- Pivot on the undriven side of a tilting camera cradle; it also turns the angle sensor.
- Datum: outer face of the cradle's cheek, on the pivot axis.
- The cheek is 3 mm thick. Its hole is 7 mm with a flat 2.52 mm from the centre. It is reached from inside with an M3 screw and a 9 mm washer.
- Two ball bearings of 5 mm bore and 3 mm width start at 14.4 and 44.4 mm. The first one's inner ring needs a shoulder that keeps off its shield.
- The sensor has a 4 mm D-shaped bore from 48 to 54 mm, with the flat 1.53 mm from the axis. Its flat must line up with the cheek's.
- Load: 20 N at the cheek in a hard gust.
- Outdoors without seals; 25 a year.

Everything here shares one axis, so the pin is turned in one piece, with two flats milled in line afterwards. Stainless 303 turns well and needs no coating that would spoil the fits.

At the cheek a 6.96 mm spigot with a flat at 2.5 mm centres the pin and sets its angle. It is 2.7 mm long in a 3 mm plate, so the washer pulls on the plate and not on the spigot. The M3 thread is 8 mm deep.

A 10 mm body seats on the cheek and tapers to a 6 mm shoulder, which touches only the inner ring. The journal is 4.99 mm and runs through both bearings. With 20 N acting 15.9 mm from the middle of the first bearing, stress is 318 / 12.2 = 26 MPa.

The tip is 3.95 mm with a flat 1.5 mm from the axis. It runs from 48 to 55 mm, through the whole sensor.

The part in build123d (millimetres):

```python
"""Idler pin. The flat at its tip turns the potentiometer, and is cut in line with the spigot's."""

from build123d import *

M3 = 3
M3_CORE = 2.5
CHIP_ROOM = 1.5  # a blind thread's core hole goes so much deeper
LEAD_IN = 0.3
PLY = 2
KEY_PLAY = 0.04
SIDE_IN = 135
SIDE_GAP = 28
PIVOT_WIDTH = 3
PIVOT_FLANGE = (10.2, 0.6)
PIN_D = 10
PIN_JOURNAL = 4.99
PIN_SHOULDER_D = 6
PIN_THREAD = 8
IDLER_PIN = 55
KEY_D = 7
KEY_FLAT = 2.5
KEY_LENGTH = 2.7
POT_SHAFT = 3.95
POT_FLAT = 1.5
POT_FLAT_LENGTH = 7
CHEEK_X = 120
BOTTOM = (Align.CENTER, Align.CENTER, Align.MIN)


def half_section(points):
    """The section of a turned piece, as (radius, z)."""
    with BuildSketch(Plane.XZ) as sketch:
        Polygon(*points, align=None)
    return sketch.sketch


def blind_thread(depth):
    """A blind M3 thread that runs from z = 0 upward, with its core hole."""
    with BuildPart() as hole:
        Cylinder(M3 / 2, depth, align=BOTTOM)
        Cylinder(M3_CORE / 2, depth + CHIP_ROOM, align=BOTTOM)
    return hole.part


PIN_SHOULDER = SIDE_IN - PIVOT_FLANGE[1] - CHEEK_X
POT_FLAT_START = IDLER_PIN - POT_FLAT_LENGTH
JOURNAL_END = PIN_SHOULDER + SIDE_GAP + PLY + PIVOT_WIDTH
KEY_R = (KEY_D - KEY_PLAY) / 2
PIN_KEY = [(KEY_R - LEAD_IN, -KEY_LENGTH), (KEY_R, LEAD_IN - KEY_LENGTH), (KEY_R, 0), (PIN_D / 2, 0)]
PIN_STEM = [(PIN_D / 2, PIN_SHOULDER - 2.5), (PIN_SHOULDER_D / 2, PIN_SHOULDER - 0.5), (PIN_SHOULDER_D / 2, PIN_SHOULDER), (PIN_JOURNAL / 2, PIN_SHOULDER)]
IDLER_STEM = [*PIN_STEM, (PIN_JOURNAL / 2, JOURNAL_END), (POT_SHAFT / 2, POT_FLAT_START), (POT_SHAFT / 2, IDLER_PIN - LEAD_IN), (POT_SHAFT / 2 - LEAD_IN, IDLER_PIN)]


def pivot_pin(stem):
    """z = 0 lies on the cheek, and the spigot's flat faces +y. The journal runs through both bearings."""
    with BuildPart() as pin:
        revolve(half_section([(0, -KEY_LENGTH), *PIN_KEY, *stem, (0, stem[-1][1])]), Axis.Z)
        with Locations((0, 0, -KEY_LENGTH)):
            add(blind_thread(PIN_THREAD), mode=Mode.SUBTRACT)
        with Locations((0, KEY_FLAT, 0)):
            Box(PIN_D, PIN_D, KEY_LENGTH, align=(Align.CENTER, Align.MIN, Align.MAX), mode=Mode.SUBTRACT)
    return pin.part


with BuildPart() as pin:
    add(pivot_pin(IDLER_STEM))
    with Locations((0, POT_FLAT, POT_FLAT_START)):
        Box(PIN_D, PIN_D, POT_FLAT_LENGTH, align=(Align.CENTER, Align.MIN, Align.MIN), mode=Mode.SUBTRACT)

result = pin.part
```
